The wave of a strain wave gear starts at this part, which turns at 3,000 rpm in grease and passes 3.5 Nm. It bolts to the flange of a motor coupling, whose face is the datum: a Ø38 spigot, 2 mm long, centres it, six M4 threads lie on Ø48, and a Ø36 tube runs right through. A flexible ball bearing, 60 × 80 × 13, goes on it with its balls 12 mm behind the datum. It must be sprung outward by 0.38 mm at each end of one axis and inward by the same on the other, without stretching its ring. Screw heads on a slowly turning Ø72 circle reach back to the datum and must be cleared. 600 a year are needed.

The shape follows from the bearing. Its inner ring must become oval but keep its girth, so the seat is drawn as four tangent arcs: about 29.1 mm radius at the ends of the long axis and 30.9 mm at the sides. That gives 60.78 by 59.26 mm, which includes 0.02 mm of press on the diameter.

The torque is light, so plain C45 does. The piece is turned from tube with its Ø38 bore, then the oval is milled about that bore, so that the wave runs true to the coupling.

A Ø70 collar sets the bearing's axial place. It begins 2 mm behind the datum, clear of the screw heads in front, while a Ø56 nose reaches forward to the coupling. The six M4 heads are sunk in counterbores, leaving about 1.9 mm of steel under the bearing at the narrowest place.

The part in build123d (millimetres):

```python
"""Cam. The datum, the face of the coupling's flange, lies at z = 41, and z runs to the rear."""

import math
from build123d import *

C02, C03, C05, C1 = [("chamfer", size) for size in (0.2, 0.3, 0.5, 1)]
R04, R1, R15, R2 = [("radius", size) for size in (0.4, 1, 1.5, 2)]
PRESS = 0.02  # goes on the diameter of the bearing's seat, over the bearing's bore as measured
CLEARANCE = {2.5: 2.9, 4: 4.5, 5: 5.5, 6: 6.6}
M4_POCKET_D = 7.5
MODULE = 0.4
WAVE = 0.95 * MODULE  # how far the cam springs the bearing outward at each end of its long axis
WAVE_BALL_Z = 53
CAM_D, CAM_BORE, CAM_Z, CAM_END_Z, CAM_NOSE_D, CAM_COLLAR_D, CAM_COLLAR_Z = 60, 38, 41, 59, 56, 70, 43
WAVE_W = 13
WAVE_Z = WAVE_BALL_Z - WAVE_W / 2
CAM_SCREWS = 6
CAM_SCREW_START = 30
CAM_PCD = 48
CAM_SCREW_M = 4
CAM_SCREW_Z = 54.5
CAM_OUTSIDE = [(CAM_NOSE_D, CAM_Z, C05), (CAM_NOSE_D, CAM_COLLAR_Z, R04), (CAM_COLLAR_D, CAM_COLLAR_Z, C1), (CAM_COLLAR_D, WAVE_Z, C03)]


def section(outside, inside=()):
    """The half section of a turned piece, from its outer and inner outline. Without an inner one it is solid."""
    corners = [*outside, *reversed(inside or [(0, outside[0][1]), (0, outside[-1][1])])]
    with BuildSketch(Plane.XZ) as half:
        Polygon(*[(d / 2, z) for d, z, *_ in corners], align=None)
        for d, z, (kind, size) in [corner for corner in corners if len(corner) == 3]:
            vertex = half.vertices().sort_by_distance((d / 2, z, 0))[0]
            chamfer(vertex, size) if kind == "chamfer" else fillet(vertex, size)
    return half.sketch


def spaced(count, start=0):
    return [start + 360 * k / count for k in range(count)]


def on_circle(pcd, angles):
    return [(pcd / 2 * math.cos(math.radians(a)), pcd / 2 * math.sin(math.radians(a))) for a in angles]


def from_rear(z, places):
    return [Pos(x, y, z) for x, y in places]


def oval_arcs(d):
    """Centre, radius and middle angle of the four tangent quarter arcs that a ring of diameter d is sprung to. Its girth stays the same."""
    offset = 2 * WAVE / (2 - math.sqrt(2))
    ends, sides = d / 2 + WAVE - offset, d / 2 - WAVE + offset
    return [((offset, 0), ends, 0), ((0, -offset), sides, 90), ((-offset, 0), ends, 180), ((0, offset), sides, 270)]


def oval(d, z):
    with BuildSketch(Plane.XY.offset(z)) as outline:
        with BuildLine():
            for centre, radius, middle in oval_arcs(d):
                CenterArc(centre, radius, middle - 45, 90)
        make_face()
    return outline.sketch


CAM_SCREW_PLACES = on_circle(CAM_PCD, spaced(CAM_SCREWS, CAM_SCREW_START))

with BuildPart() as cam:
    extrude(oval(CAM_D + PRESS, WAVE_Z), CAM_END_Z - WAVE_Z)
    chamfer(cam.edges().group_by(Axis.Z)[-1], C05[1])
    revolve(section(CAM_OUTSIDE), Axis.Z)
    with Locations((0, 0, CAM_END_Z)):
        Hole(CAM_BORE / 2)
    chamfer(cam.edges().filter_by(GeomType.CIRCLE).filter_by(lambda edge: abs(edge.radius - CAM_BORE / 2) < 0.01).filter_by(
        lambda edge: min(abs(edge.center().Z - z) for z in (CAM_Z, CAM_END_Z)) < 0.01), C05[1])
    with Locations(from_rear(CAM_END_Z, CAM_SCREW_PLACES)):
        CounterBoreHole(CLEARANCE[CAM_SCREW_M] / 2, M4_POCKET_D / 2, CAM_END_Z - CAM_SCREW_Z)

result = cam.part
```
